This is the rear cross member of a toddler's pedal tricycle. Measured from the middle of the rear wheels' axis, it lies along that axis, is welded at its middle to a 38 x 1.2 mm steel backbone that slopes down to it at 36 degrees, carries a basket on top by a 4.2 mm tapping screw 45 mm to each side, and takes in each end a plastic axle plug, moulded to suit its bore, with a 4.5 mm nose outside the end and a 5.7 mm half-round key at the rear. The wheel hubs begin 169 mm to each side, the worst load is 270 N on one wheel at 190 mm, rain is possible, and 60,000 are needed a year.

It has to weld to a steel backbone, so I use S235 tube, sawn, drilled and powder coated after welding. I choose 35 x 1.2 mm because 35 mm just enters the backbone's 35.6 mm bore: the coped backbone can straddle the tube as far as its centre line and be welded half way round. Strength is no problem: 270 N × 190 mm = 51 N·m on a section modulus of 1,040 mm³ gives 49 MPa.

The length follows from the wheels. 169 mm less the plug's 4.5 mm nose leaves 164.5 mm, so the tube ends at 164 mm, 328 mm in all, and each wheel stays half a millimetre clear of its plug. Two 3.2 mm pilot holes on top, 45 mm from the middle, let the basket's screws cut their own thread in the wall. A 6 mm half-round notch in the rear of each end takes the plug's key.

The part in OpenSCAD (millimetres):

```openscad
// Cross tube.

$fn = 96;

TUBE_WALL = 1.2;
PILOT = 3.2;
CROSS_D = 35;
CROSS_L = 328;
KEY_D = 6;
BASKET_SCREW_Y = 45;
SIDES = [-1, 1];

eps = 0.01;

module tube() {
    rotate([90, 0, 0])
        difference() {
            cylinder(d = CROSS_D, h = CROSS_L, center = true);
            cylinder(d = CROSS_D - 2 * TUBE_WALL, h = CROSS_L + 2 * eps, center = true);
        }
}

module pilots() {
    for (s = SIDES)
        translate([0, s * BASKET_SCREW_Y, 0])
            cylinder(d = PILOT, h = CROSS_D);
}

// key notches for the plugs
module notches() {
    for (s = SIDES)
        translate([0, s * CROSS_L / 2, 0])
            rotate([0, 90, 0])
                cylinder(d = KEY_D, h = CROSS_D);
}

difference() {
    tube();
    pilots();
    notches();
}
```
